At the front of an underwater camera housing a glass disc, 98 x 10 mm, must be joined to a clear acrylic tube whose end is turned to 97.4 mm outside and 89 mm inside; this part is the link, and 20 are needed a year. A plastic ring in front has a 1.8 mm recess for the glass and is held by six M4 screws on a 108 mm circle; it must seat on this part and leave the glass 0.3 mm of play, while a 90 x 2.5 mm O-ring seals behind the glass. A lens 68 mm across looks out through the middle, the diameter may reach 130 mm, and at 50 m the water pushes the glass back with 3.4 kN.

The joint to the tube must stay tight for years, so the collar is acrylic as well: cemented, both swell and shrink alike. It is turned from thick black tube, 118 mm across and 18.5 mm long, and annealed so that the cement does not craze it.

- **Rear:** a 97.5 mm socket, 6 mm deep, leaves 0.1 mm for cement.
- **Web:** it is 4 mm thick with an 84 mm bore for the lens. The O-ring's groove takes 2 mm of it, but lies right over the tube's end, which backs up the thinned web. The 3.4 kN presses on that end at about 2.8 MPa.
- **Front:** a pocket of 98.6 mm, 8.5 mm deep, gives the glass its 0.3 mm of play together with the ring's recess.
- **Screws:** threads in acrylic would crack, so six 5.1 mm holes take bonded inserts. They keep 2.1 mm of wall to the pocket.

The part in build123d (millimetres):

```python
"""Front collar."""

from math import cos, radians, sin, tan
from build123d import *

BOND = 0.1  # gap for epoxy or cement, on a face or on a diameter
INSERT_WALL = 0.5
INSERT_HOLE = {3: 7, 4: 9.5}
GROOVE = {2: (2.7, 1.6), 2.5: (3.4, 2), 4: (5.4, 2.9)}  # face seals, by cord: the groove's width and depth
TUBE_SEAT = 97.4
FRONT_D, BOLT_CIRCLE, FRONT_BOLTS, FRONT_CLOCK = 118, 108, 6, 20
SOCKET_L, WEB_T, WEB_BORE, POCKET_L, POCKET_D = 6, 4, 84, 8.5, 98.6
FRONT_L = SOCKET_L + WEB_T + POCKET_L
GLASS_SEAL, GLASS_CORD = 90, 2.5
UP = (Align.CENTER, Align.CENTER, Align.MIN)
CUT = Mode.SUBTRACT


def disc(d, low, high, mode=Mode.ADD):
    with Locations((0, 0, low)):
        Cylinder(d / 2, high - low, align=UP, mode=mode)


def rims(piece, *spots):
    """The circular edges about z at these (diameter, height)."""
    circles = piece.edges().filter_by(GeomType.CIRCLE)
    return [e for e in circles for d, z in spots if abs(2 * e.radius - d) < 0.01 and (e.arc_center - Vector(0, 0, z)).length < 0.01]


def drill(at, along, d, depth, point=False):
    """A hole with a flat floor, or one that ends in the drill's 118 degree point."""
    slope = tan(radians(59))
    with BuildPart() as tool:
        Cylinder(d / 2, depth + point * d, align=UP)
        if point:
            Cone(d / 2 + depth * slope, 0, depth + d / 2 / slope, align=UP, mode=Mode.INTERSECT)
    add(Plane(at, z_dir=along) * tool.part, mode=CUT)


def insert_hole(at, along, m, gap=0):
    drill(at, along, m + 2 * INSERT_WALL + gap, INSERT_HOLE[m], point=True)


def face_groove(bore, cord, z, way, less=0):
    """Groove for an O-ring in the face at z, which looks up (1) or down (-1); less deep where that face stands off."""
    width, depth = GROOVE[cord]
    with BuildSketch(Plane.XY.offset(z)) as ring:
        Circle((bore + cord + width) / 2)
        Circle((bore + cord - width) / 2, mode=CUT)
    extrude(ring.sketch, amount=-way * (depth - less), mode=CUT)


def on_circle(d, angle):
    return d / 2 * cos(radians(angle)), d / 2 * sin(radians(angle))


def circle_of(d, count, start=0):
    return [on_circle(d, start + k * 360 / count) for k in range(count)]


FRONT_HOLES = circle_of(BOLT_CIRCLE, FRONT_BOLTS, FRONT_CLOCK)
SOCKET_D = TUBE_SEAT + BOND

seat = SOCKET_L + WEB_T
with BuildPart() as collar:
    disc(FRONT_D, 0, FRONT_L)
    disc(SOCKET_D, 0, SOCKET_L, CUT)
    disc(WEB_BORE, SOCKET_L, seat, CUT)
    disc(POCKET_D, seat, FRONT_L, CUT)
    chamfer(rims(collar, (FRONT_D, 0)), 1)
    chamfer(rims(collar, (SOCKET_D, 0), (POCKET_D, FRONT_L)), 0.4)
    face_groove(GLASS_SEAL, GLASS_CORD, seat, 1)
    for x, y in FRONT_HOLES:
        insert_hole((x, y, FRONT_L), (0, 0, -1), 4, BOND)

result = collar.part
```
